- The turning face of a tool that rolls a 75 kg part over by 180°. It joins a spindle to a gripper. An 80 mm hand crank turns the spindle through a self-locking 36:1 worm, and a pin drawn by hand locates the disc.
- Datum: the roll axis and the disc's rear face, x across, y up.
- Rear: a spindle flange, 110 mm across, with a 24 mm pilot 6 mm long and four M8 threads at x ±42, y ±16. Three air tubes pass through the middle.
- Front: a gripper body, 64 mm wide and 160 mm high, with four M8 threads in its back at x ±24, y ±56. It is fitted to the disc first; the disc then goes on the spindle. A valve 12 mm thick goes on the gripper's side last, as it stands in front of the two spindle screws at x −42.
- A 10 mm index pin from behind locks both ends of the roll, at 78 mm radius. It stands at x 78, y 0.
- An 8 mm dowel must stand out to the rear at 62 mm radius, to meet fixed stops, two dowels of the same size, about 6 mm behind the disc. At the start of the roll it is at x 0, y 62.
- Loads: 152 N·m of tilt at the rear face, 59 N·m about the axis. 200 a year.

The order of fitting settles the screws. The gripper's four go in from the rear, and their heads partly lie under the spindle's flange, so they are countersunk flush. The spindle's four go in from the front with the gripper already on. At x = 42 their heads start 33 mm out, 1 mm clear of the gripper's side.

I use 12 mm S355 plate. It leaves solid metal under countersinks 4.5 mm deep and holds the 8 mm dowel over one and a half diameters. The worm holds the load's 59 N·m, so the dowel sees what the crank drives into the stop. A self-locking worm passes on half at most, so a firm 150 N on the crank gives up to 150 × 0.08 × 36 × 0.5 = 216 N·m, or 216/0.062 = 3.5 kN. At 6 mm from the disc that bends the dowel with 3,500 × 6/50 = 420 MPa, about where a soft pin yields. It must be a hardened dowel, and so must the two that it meets. The edge of its hole is pressed with some 250 MPa, which S355 stands.

The blank is laser-cut, 196 mm across, so 15 mm of edge remains outside the index holes. A lobe stands 7 mm out of the rim for the thumb, but no thumb can turn the disc: the worm locks it, and 59 N·m would take 59/0.105 = 560 N at the lobe's tip. The lobe must come off the drawing before the disc is made, which leaves a plain 196 mm circle. The pilot hole is reamed to 24 mm and leaves the tubes their way through. The two index holes are 10.6 mm, so the 10 mm pin drops in without hunting. Both faces are bolted up, where paint would creep, so the disc is zinc-plated.

The part in CadQuery (millimetres):

```python
"""Roll disc."""

import cadquery as cq

CLEAR = {5: 5.5, 6: 6.6, 8: 9, 10: 11, 12: 13.5, 16: 18}  # ISO 273 clearance holes
COUNTERSUNK = 2.24  # ISO 10642 head, in diameters
DOWEL_FIT = 0.02
LEAD_IN = 0.5
ROLL_DOWEL = 8
ROLL_DOWEL_TIGHT = ROLL_DOWEL - DOWEL_FIT
ROLL_PILOT = 24
ROLL_DISC_D = 196
ROLL_DISC_T = 12
INDEX_R = 78
INDEX_HOLE = 10.6
ROLL_STOP_R = 62
ROLL_SCREWS = [(x, y) for x in (-42, 42) for y in (-16, 16)]
GRIPPER_SCREWS = [(x, y) for x in (-24, 24) for y in (-56, 56)]


def lead_in(part, face, diameter, size=LEAD_IN):
    """Breaks the mouths of the bores of one diameter on the selected face."""
    return (
        part.faces(face)
        .edges("%CIRCLE")
        .filter(lambda edge: abs(edge.radius() - diameter / 2) < 0.001)
        .chamfer(size)
    )


def countersunk(d):
    return dict(diameter=CLEAR[d], cskDiameter=COUNTERSUNK * d, cskAngle=90)


# thumb lobe
lobe = (
    cq.Workplane("XY")
    .polarArray(ROLL_DISC_D / 2 - 17, 20, 360, 1)
    .circle(24)
    .extrude(ROLL_DISC_T)
)

disc = (
    cq.Workplane("XY")
    .circle(ROLL_DISC_D / 2)
    .extrude(ROLL_DISC_T)
    .union(lobe)
    .faces(">Z")
    .workplane(origin=(0, 0, 0))
    .hole(ROLL_PILOT)
    .polarArray(INDEX_R, 0, 360, 2)
    .hole(INDEX_HOLE)
    .pushPoints([(0, ROLL_STOP_R)])
    .hole(ROLL_DOWEL_TIGHT)
    .pushPoints(ROLL_SCREWS)
    .cskHole(**countersunk(8))
    .faces("<Z")
    .workplane(origin=(0, 0, 0))
    .pushPoints(GRIPPER_SCREWS)
    .cskHole(**countersunk(8))
)

result = lead_in(disc, "<Z", ROLL_PILOT)
```
